Three sheet panels close the front of a control tower, one above the other, between two steel posts 500 mm apart. Each post needs something behind the panels' edges to take their M4 screws from the front. The opening is 1210 mm high. From its lower end the screws are at 14, 377.5, 741, 756, 832, 847 and 1202 mm, on a line 12.5 mm from the post's side face, and the panels' backs lie 21.5 mm behind the posts' front. No panel weighs more than 5 kg with what it carries. The posts are 40 mm deep and are coated after welding. The panels are earthed through their screws. We need 60 a year.

One continuous strip per post holds all seven screws in line, which seven separate tabs would not do after welding. It is 25 mm wide, so the screw line at 12.5 mm runs down its middle. One long edge is welded to the side of the post. The strip is 1206 mm long, which leaves 2 mm at each end: at the full 1210 mm it would have no play in the welded opening and wouldn't go in. Square corners would meet the weld beads at the post's ends, so each is cut off by 5 mm. All four are cut, since the same strip serves both posts and is welded by its left edge on one and its right edge on the other. The top hole, the nearest to an end, still has its middle 6 mm from it.

S235 matches the posts and takes the same coating. The threads are plugged while it is coated, since paint in them would jam the screws and cut off the panels' earth. At 4 mm thick the strip gives an M4 thread nearly six turns, so no nuts are needed behind it, where the tower is full of wiring.

The outline is laser-cut, and the seven holes are drilled and tapped. The strip has no folds: each screw carries only part of a 5 kg panel, close to the welded edge.

The model, in build123d:

```python
"""Fascia strip, seen from the front: y runs up from its middle, 605 over the opening's lower end, and z forward from the face that the panels lie on."""

from build123d import *

HEIGHT = 1380
TUBE = 40
BASE_Z = 90
SILL_Z = BASE_Z + TUBE
TOWER_H = HEIGHT - TUBE - SILL_Z
TOWER_MID_Z = SILL_Z + TOWER_H / 2
TAB_T = 4
STRIP_W = 25
END_PLAY, CORNER_CUT = 2, 5  # at each end of the welded opening; clears the weld beads at the post's ends
FASCIA_EDGE = 7
LOWER_FASCIA, NAME_STRIP, SCREEN_FASCIA = (137, 878), (879, 969), (970, 1339)  # the panels' lower and upper edges, from the floor; the opening starts at SILL_Z


def block(xs, ys, zs, mode=Mode.ADD):
    with Locations((sum(xs) / 2, sum(ys) / 2, sum(zs) / 2)):
        Box(*(abs(b - a) for a, b in (xs, ys, zs)), mode=mode)


def pierce(d, places, reach=100):
    """Holes right through, along z."""
    with Locations(*places):
        Cylinder(d / 2, 2 * reach, mode=Mode.SUBTRACT)


def fascia_rows(span):
    return [span[0] + FASCIA_EDGE, span[1] - FASCIA_EDGE] + [sum(span) / 2] * (span == LOWER_FASCIA)


with BuildPart() as part:
    block((-STRIP_W / 2, STRIP_W / 2), (END_PLAY - TOWER_H / 2, TOWER_H / 2 - END_PLAY), (-TAB_T, 0))
    chamfer(part.edges().filter_by(Axis.Z), CORNER_CUT)
    pierce(4, [(0, z - TOWER_MID_Z) for span in (LOWER_FASCIA, NAME_STRIP, SCREEN_FASCIA) for z in fascia_rows(span)])

result = part.part
```
